- A second transport case stands on the top of this one, on its own casters. This piece receives one wheel and keeps it from rolling away.
- Datum: the wheel's centre, on the outer face of the top board, which is 10 mm thick.
- The wheel is 90 mm in diameter and 32 mm wide, with a rounded tread. It rolls along the line to the nearest corner of the case, and trails its swivel axis by 32 mm. People turn it in by hand, up to 20 degrees askew.
- Room: toward the corner another fitting begins 57 mm from the datum. Toward the side and the end of the case, 45 degrees to either hand of that line, the edge profiles begin 60 mm from the datum. They lie 1.5 mm thick on the board, and are notched round this piece's flange with 0.5 mm of play. Below the board 50 mm is free.
- Load: 250 N standing, with jolts in a truck. Rain must not run through it.
- Needed: 2,000 a year.

A closed dish holds the wheel and keeps the rain out. It is drawn from 1.5 mm S355 sheet in the cold-forming grade, because soft drawing steel would dent sooner under a jolting wheel, and is then zinc plated.

- The recess is 15 mm deep. At that height the wheel spans 2 x √(45² − 30²) = 67 mm, so a length of 73 mm lets it drop in with 3 mm at each end. To leave, it must climb the full 15 mm.
- Across, the recess is 82 mm. A wheel turned in 20 degrees askew sits 32 x sin 20° = 11 mm to one side and still drops in.
- The flange, 109 x 100 mm, hands the load to the board. It reaches 50 mm toward the corner, clear of the fitting at 57 mm. Two of its rounded corners reach 68 mm toward the case's edges, into the notches in the edge profiles, so that it lies flat on the board.
- Four 5 mm holes for 4.8 mm rivets sit at the flange's corners, where the rounded recess leaves the most board.

The part in CadQuery (millimetres):

```python
"""Stacking dish."""

import cadquery as cq

STACK_T = 1.5
DRAW_R = 2.4
RECESS_R = 7
LARGE_HOLE = 5
STACK = (109, 100)
STACK_R = 15
STACK_HOLES = (90, 81)
STACK_RECESS = (82, 73, 15, STACK_T)  # width, height, depth, sheet


def dish_form(recess, t):
    """The recess as bounded by a dish's hidden face (t = 0) or its seen face (t = its sheet)."""
    w, h, depth, sheet = recess
    return (
        cq.Workplane("XY", origin=(0, 0, t - depth))
        .box(w + 2 * (sheet - t), h + 2 * (sheet - t), depth, centered=(True, True, False))
        .edges("|Z")
        .fillet(RECESS_R + sheet - t)
        .faces("<Z")
        .edges()
        .fillet(DRAW_R + sheet - t)
    )


def rim(z):
    """The edges around the mouth of the recess at height z."""
    x = STACK_RECESS[0] / 2 + STACK_T + 0.5
    y = STACK_RECESS[1] / 2 + STACK_T + 0.5
    return cq.selectors.BoxSelector((-x, -y, z - 0.1), (x, y, z + 0.1))


part = (
    cq.Workplane("XY")
    .box(STACK[0], STACK[1], STACK_T, centered=(True, True, False))
    .edges("|Z")
    .fillet(STACK_R)
    .union(dish_form(STACK_RECESS, 0))
    .edges(rim(0))
    .fillet(DRAW_R)
    .cut(dish_form(STACK_RECESS, STACK_T))
    .edges(rim(STACK_T))
    .fillet(DRAW_R + STACK_T)
)

holes = (
    cq.Workplane("XY")
    .rect(*STACK_HOLES, forConstruction=True)
    .vertices()
    .circle(LARGE_HOLE / 2)
    .extrude(20, both=True)
)

result = part.cut(holes)
```
